Between the end of a hollow suction bar and its ejector head, this seal keeps two vacuum chambers tight. Both faces are 100 by 40 mm with 4 mm corners. From the face's centre, the bar's chambers are 37 by 32 mm and lie 27 mm to either side, behind walls that are only 4 mm thick at top and bottom; the head's round ports, 24 mm wide, are on the same centres. Two M6 screws pass 9 mm above and below the centre. Vacuum is 60%, with oily air and wood dust. Four per gripper, 1,600 a year.

The narrow 4 mm walls are where this joint would leak, so the gasket covers the whole face and leaves no edge to line up on them. NBR stands the oil in the air, and flat sheet can be laser-cut without a tool.

I choose 2 mm sheet, squeezed to 1.6 when the head is down. That fifth takes up the saw marks and slight tilt of the bar's end, and thinner sheet would have less to give.

The openings follow the head's 24 mm ports and not the larger chambers. This leaves 8 mm of rubber from opening to edge at top and bottom, backed all over by the head. Two 6.6 mm holes clear the screws, which also keep the gasket in place during fitting.

The part in build123d (millimetres):

```python
"""Ejector gasket. The origin is the middle of its top edge, 20 above the face's centre; y points up."""

from build123d import *

CLEAR = {3: 3.2, 4: 4.5, 5: 5.5, 6: 6.6, 8: 9, 10: 11, 12: 13.5, 16: 17.5, 20: 22, 24: 26}
MIDDLE = (0, 0)


def grid(us, vs, at=MIDDLE):
    return [(at[0] + u, at[1] + v) for u in us for v in vs]


GASKET = 2
BAR = (100, 40, 1000)
HEAD_SCREWS, SUCTION_PORTS = grid([0], [-11, -29]), grid([-27, 27], [-BAR[1] / 2])
CUT = Mode.SUBTRACT


def pierce(points, d):
    """Round holes in the sketch in hand."""
    add([Face(Wire.make_circle(d / 2, Plane(origin=(*at, 0)))) for at in points], mode=CUT)


with BuildPart() as part:
    with BuildSketch():
        with Locations((0, -BAR[1] / 2)):
            RectangleRounded(*BAR[:2], 4)
        pierce(HEAD_SCREWS, CLEAR[6])
        pierce(SUCTION_PORTS, 24)
    extrude(amount=GASKET)

result = part.part
```
